Please design the lower half of the drone's slide-in battery case; 30,000 a year.

Datum: the bay's floor at the hull's tail face, on the centreline.
- Bay: just over 113 mm deep, 29.2 mm wide at the floor. Aft of the tail the case forms the end of the body: 41.4 mm wide and 22 mm long.
- The upper half meets this one at 20.3 mm height and is joined for good, with no way to open it.
- Contents: three pouch cells, each 8 x 113 x 32 mm and 61 g, on edge side by side, with about 2 mm in all to swell sideways. They are stuck to each other, and the middle one to this half. A 3 mm foam pad, to be squeezed by about 30%, lies ahead of them. Nothing hard may press on their front ends.
- Latch: a springy U, 7 mm high, centred on the joint. It has two 2.2 mm holes, 16 mm apart and 13.7 mm aft of the tail. Its arms run forward outside the case, and its keys stand out on both sides, 2.3 to 7.9 mm aft.

It will be dropped now and then.

The cells set the width: 24 mm plus room to swell gives 26.4 mm inside at the rim, and 1.1 mm walls make 28.6 mm outside. PC-ABS is tough when dropped and welds well to itself, so tub and lid are moulded and joined ultrasonically. A flat joint does not weld reliably, so a pointed ridge runs along the middle of the tub's rim, 0.5 mm wide and 0.35 mm high. The rim lies 0.09 mm below the joint, which makes room for the melt. Two lugs at the tail stand 2 mm over the joint and keep the lid from sliding forward; the welder's nest reaches up past the joint and keeps the lid in line sideways and aft.

- The front wall leaves the pad 2.1 mm at the rim and 1.9 mm at the floor, which squeezes it by 30 to 36%. The corners beside it stay empty, so only foam touches the cells' front ends. Ribs there, with two more lugs for the lid, would clear new cells but not swollen ones. Once the cells have swollen by 1 mm to each side, the outer ones would stand 0.8 to 1 mm behind such ribs, with 0.2 mm between them at the rim and almost nothing at the floor: a fall on the nose would press them on hard plastic.
- A cross rib, about 8 mm high, stops the cells at the rear, 0.2 mm behind them.
- Aft of the hull's tail the tub widens to the body's 41.4 mm and becomes the grip. Two braced posts with 2.1 mm pegs hold the latch, and notches in the rim let its arms and keys out.
- The long lower edges are rounded to 1.7 mm, so the case finds its way into the bay.

CAD program (CadQuery, mm):

```python
"""Battery tub. x runs across, y aft and z up; the brief's datum lies at (0, 60, 25.7)."""

import math
import cadquery as cq

WALL, DRAFT = 1.2, 0.7
COVE = WALL / 2
HALF = 20.7
FLOOR_Z = 24.5
TAIL_Y = 60
GRIP_END = 82
TAIL_TAPER, TAIL_CORNER = (4, 22), 7  # in plan: by how much, over what length
PACK_HALF, PACK_FRONT, PACK_Z, PACK_SEAM, PACK_WALL = 14.3, -53, FLOOR_Z + WALL, 46, 1.1
GRIP_Y, CELL, CELL_Y = TAIL_Y + 0.1, (8, 113, 32), -49.8  # the cells have 2 mm to swell into
CLIP_H = 7
CLIP_ROOT = 73.5
CLIP_KEY = (62.3, 67.9)
MOUTH_X = 17.4
WELD_RIDGE = (0.5, 0.35)  # width and height of the ridge that melts


def outline(points, inset=0.0, z=0.0):
    """A closed wire through corners (x, y) or (x, y, radius), moved in by inset."""
    ps = [cq.Vector(p[0], p[1], z) for p in points]
    turn = math.copysign(1, sum(a.x * b.y - a.y * b.x for a, b in zip(ps, ps[1:] + ps[:1])))
    corners = []
    for k, p in enumerate(ps):
        a, b = (p - ps[k - 1]).normalized(), (ps[(k + 1) % len(ps)] - p).normalized()
        inward = cq.Vector(-a.y - b.y, a.x + b.x, 0) * (turn / (1 + a.dot(b)))
        tip = p + inward * inset
        if len(points[k]) < 3:
            corners.append([tip])
            continue
        convex = math.copysign(1, a.cross(b).z) * turn
        radius, half = max(points[k][2] - convex * inset, 0.2), math.acos(a.dot(b)) / 2
        crest = tip + inward.normalized() * (convex * radius * (1 / math.cos(half) - 1))
        corners.append([tip - a * (radius * math.tan(half)), crest, tip + b * (radius * math.tan(half))])
    edges = []
    for here, there in zip(corners, corners[1:] + corners[:1]):
        if len(here) == 3:
            edges.append(cq.Edge.makeThreePointArc(*here))
        edges.append(cq.Edge.makeLine(here[-1], there[0]))
    return cq.Wire.assembleEdges(edges)


def lean(height, draft=DRAFT):
    return abs(height) * math.tan(math.radians(draft))


def prism(points, z0, z1, inset=0.0, draft=DRAFT):
    """The outline, true at z0, extruded to z1 and narrowing by the draft."""
    wires = [outline(points, inset, z0), outline(points, inset + lean(z1 - z0, draft), z1)]
    return cq.Workplane(obj=cq.Solid.makeLoft(wires, True))


def span(x0, x1, y0, y1):
    return [(x0, y0), (x1, y0), (x1, y1), (x0, y1)]


def peg(at, z0, z1, d, draft=DRAFT):
    """A round of diameter d at z0, narrowing by the draft."""
    height, way = abs(z1 - z0), math.copysign(1, z1 - z0)
    return cq.Workplane(obj=cq.Solid.makeCone(d / 2, d / 2 - lean(height, draft), height, cq.Vector(*at, z0), cq.Vector(0, 0, way)))


def boss(at, tip, root, d):
    """A peg that has its size at the tip and grows toward its root."""
    return peg(at, tip, root, d, -DRAFT)


HEEL = (HALF - TAIL_TAPER[0], GRIP_END, TAIL_CORNER)


def pack_body(wall=0.0):
    """The battery's case below its seam, with the grip that ends the body; with a wall, the room in it."""
    start, end = PACK_SEAM + 0.2 * bool(wall), PACK_Z + wall
    grip = prism([(HALF, GRIP_Y), HEEL, (-HEEL[0], *HEEL[1:]), (-HALF, GRIP_Y)], start, end, inset=wall)
    case = prism([(-PACK_HALF, PACK_FRONT, 2), (PACK_HALF, PACK_FRONT, 2), (PACK_HALF, GRIP_Y + 5), (-PACK_HALF, GRIP_Y + 5)], start, end, inset=wall, draft=0.55)
    if not wall:
        case = case.faces("<Z").edges().fillet(PACK_WALL + COVE)
    return grip.union(case)


def clip_ways():
    """Notches in the seam for the latch's arms and keys."""
    z = PACK_SEAM - (CLIP_H / 2 + 0.15)
    arm = prism(span(PACK_HALF + 0.3, MOUTH_X + 0.1, GRIP_Y - 1, GRIP_Y + 2), z, PACK_SEAM + 1, draft=-3)
    key = prism(span(MOUTH_X + 0.2, 24, CLIP_KEY[0] - 0.8, CLIP_KEY[1] + 0.3), z, PACK_SEAM + 1, draft=-3)
    return arm.union(key).mirror("YZ", union=True)


def in_cove(edge):
    """Whether an edge of the room lies round its floor, or upright in a sharp corner of its walls."""
    at = edge.Center()
    if at.z < PACK_Z + PACK_WALL + 0.01:
        return True
    return at.z < PACK_SEAM and (abs(at.x) > 18 or (abs(at.x) < 10 and at.y > 80))


low, floor = PACK_SEAM - CLIP_H / 2, PACK_Z + 0.5
x, y = 8, CLIP_ROOT + 0.2
# Lugs and their ribs stand at the tail only: nothing hard stands ahead of the cells, new or swollen
lug = span(x - 0.6, x + 0.6, GRIP_END - 3, GRIP_END - PACK_WALL - 0.2)  # keeps the lid from sliding forward before it is welded
ribs = prism(span(x - 0.7, x + 0.7, GRIP_END - 3.1, GRIP_END), PACK_SEAM + 0.3, floor, draft=-0.55).mirror("YZ", union=True)

# The ridge along the rim, which lies so much below the seam that the melt fills the gap
(width, height), side = WELD_RIDGE, [(PACK_HALF, PACK_FRONT, 2), (PACK_HALF, GRIP_Y), (HALF, GRIP_Y), HEEL]
rim, crest = side + [(-p[0], *p[1:]) for p in side[::-1]], 0.06
foot = PACK_SEAM - height * (width + crest) / 2 / PACK_WALL
outer, inner = (
    cq.Workplane(obj=cq.Solid.makeLoft([outline(rim, (PACK_WALL + s * width) / 2, foot), outline(rim, (PACK_WALL + s * crest) / 2, foot + height)], True))
    for s in (-1, 1)
)

room = pack_body(PACK_WALL).cut(ribs).edges().filter(in_cove).fillet(COVE)
tub = pack_body().cut(room).cut(clip_ways())

# stays of the latch's posts
tub = tub.union(prism(span(x - 0.5, x + 0.5, y, GRIP_END - 2), low, floor, draft=-0.55).mirror("YZ", union=True))

# the cells end at this rib, which is rounded on its other side
cell_end = CELL_Y + CELL[1]
tub = tub.union(prism(span(-13.6, 13.6, cell_end + 0.2, cell_end + 1.2), PACK_Z + 9, floor, draft=-DRAFT))
tub = tub.edges(cq.selectors.NearestToPointSelector((0, cell_end + 1.3, PACK_Z + PACK_WALL))).fillet(COVE)

# the latch's posts with their pegs, and the lugs
posts = boss((x, y), low, floor, 3.2).union(peg((x, y), low - 0.1, low + 4, 2.1))
tub = tub.union(posts.mirror("YZ", union=True))
tub = tub.union(prism(lug, PACK_SEAM - 0.1, PACK_SEAM + 2, draft=1).mirror("YZ", union=True))

# lowers the rim
tub = tub.cut(
    cq.Workplane(obj=cq.Solid.extrudeLinear(outline(rim, -0.2, foot), [outline(rim, PACK_WALL + 0.02, foot)], cq.Vector(0, 0, PACK_SEAM + 1 - foot)))
)

# the ridge, which stops at the latch's notches
tub = tub.union(outer.cut(inner).cut(clip_ways()))

result = tub
```
